A bench robot needs the plate that ties its base to the table; 1,000 are needed a year, for indoor use. Measured from the column's axis (x to the side, y to the rear), the table has M6 threads at (±106, ±62) and 5 mm pins at (±80, -87), and on top stands a housing of 196 x 160 with M5 threads at (±80, ±62), 45 mm above the plate, and two 3 mm pins at (±94, 36) that stand out 4 mm. The plate also carries a fan bracket on M3 screws at (70, ±14) and a 50 W resistor on M3 screws at (-85.7, -27.85) and (-64.3, 11.85), and it passes 130 N m of forward tilt and 34 N m about the column into the table, within an area of 260 x 200.

The plate has to reach past the housing to the table's screws and pins, so it measures 230 x 175 with R20 corners, set 6.5 mm forward. The tilt pulls on the rear table screws with 130 / 0.156 / 2 = 420 N each, which is little for M6.

It is 6061, 10 mm thick. That leaves 7 mm above the countersinks of the M5 screws, which come from below and must not touch the table. It also gives the M3 threads a full 10 mm and spreads the resistor's heat.

The outline is laser-cut, the places of all four pins are milled and the other holes are drilled in a jig. One housing pin stands in a reamed hole. The other stands in a slot with 1 mm either way, so the pins' spacing needn't be exact. The table's pins are held likewise: the one at x = -80 in a reamed hole, the other in a slot 5 mm wide, with 1 mm either way along x. Two reamed holes would ask too much: a 5 H7 hole leaves an h6 pin 0 to 0.02 mm, and plate and table together won't keep 160 mm so closely. The upper edge is broken by 0.4 mm before powder coating. The reamed holes, both slots and the M3 threads are plugged for it, as even 0.06 mm of powder on their walls would keep pins and screws out.

The model, in CadQuery:

```python
"""Base plate."""

import cadquery as cq

SIDES = (1, -1)
CLEARANCE = {3: 3.4, 4: 4.5, 5: 5.5, 6: 6.6}
SUNK_HEAD = {3: 6.72, 4: 8.96, 5: 11.2}  # ISO 10642
DOWEL_PLAY = 1  # each way: of two dowels, one stands in a slot along the line between them
PLATE_W, PLATE_D, PLATE_T, PLATE_R, PLATE_Y = 230, 175, 10, 20, -6.5
PLATE_CHAMFER, PLATE_DOWEL_IN = 0.4, 4  # its upper edge is broken; how far the housing's dowels stand in it
BENCH_BOLTS = [(x * 106, y * 62) for x in SIDES for y in SIDES]
BENCH_PINS = [(x * 80, -87) for x in SIDES]
BASE_SCREWS = [(x * 80, y * 62) for x in SIDES for y in SIDES]
BASE_DOWELS = [(x * 94, 36) for x in SIDES]
FAN_X = 81
FAN_FOOT = [(FAN_X - 11, y * 14) for y in SIDES]
RESISTOR_AT, RESISTOR_HOLES = (-75, -8), [(-10.7, -19.85), (10.7, 19.85)]  # 50 W aluminium case


def reamed(d, depth, at):
    """A blind reamed hole, with the drill's point 1 mm deeper."""
    return (
        cq.Workplane("XZ", origin=(*at, PLATE_T))
        .polyline([(0, 0), (d / 2, 0), (d / 2, -depth), (0, -depth - 1 - 0.3 * d)])
        .close()
        .revolve(360, (0, 0), (0, 1))
    )


plate = (
    cq.Workplane("XY", origin=(0, PLATE_Y, 0))
    .box(PLATE_W, PLATE_D, PLATE_T, centered=(True, True, False))
    .edges("|Z").fillet(PLATE_R)
    .faces(">Z").edges().chamfer(PLATE_CHAMFER)
)

# bench
plate = (
    plate.faces(">Z").workplane(origin=(0, 0, PLATE_T))
    .pushPoints(BENCH_BOLTS).hole(CLEARANCE[6])
)

# locating: a slot, so that the table's pins needn't be spaced exactly, and a reamed hole
plate = (
    plate.faces(">Z").workplane(origin=(0, 0, PLATE_T))
    .pushPoints(BENCH_PINS[:1]).slot2D(2 * DOWEL_PLAY + 5, 5).cutBlind(-PLATE_T)
    .faces(">Z").workplane(origin=(0, 0, PLATE_T))
    .pushPoints(BENCH_PINS[1:]).hole(5)
)

# dowels: a reamed hole that places the piece, and a slot that keeps it from turning
plate = (
    plate.faces(">Z").workplane(origin=(0, 0, PLATE_T))
    .pushPoints(BASE_DOWELS[:1]).slot2D(2 * DOWEL_PLAY + 3, 3).cutBlind(-(PLATE_DOWEL_IN + 0.5))
    .cut(reamed(3, PLATE_DOWEL_IN + 0.5, BASE_DOWELS[1]))
)

# fan and resistor, M3
plate = (
    plate.faces(">Z").workplane(origin=(0, 0, PLATE_T))
    .pushPoints(FAN_FOOT + [(RESISTOR_AT[0] + x, RESISTOR_AT[1] + y) for x, y in RESISTOR_HOLES])
    .hole(3)
)

# housing, screwed on from below
plate = (
    plate.faces("<Z").workplane(origin=(0, 0, 0))
    .pushPoints(BASE_SCREWS).cskHole(CLEARANCE[5], SUNK_HEAD[5], 90)
)

result = plate
```
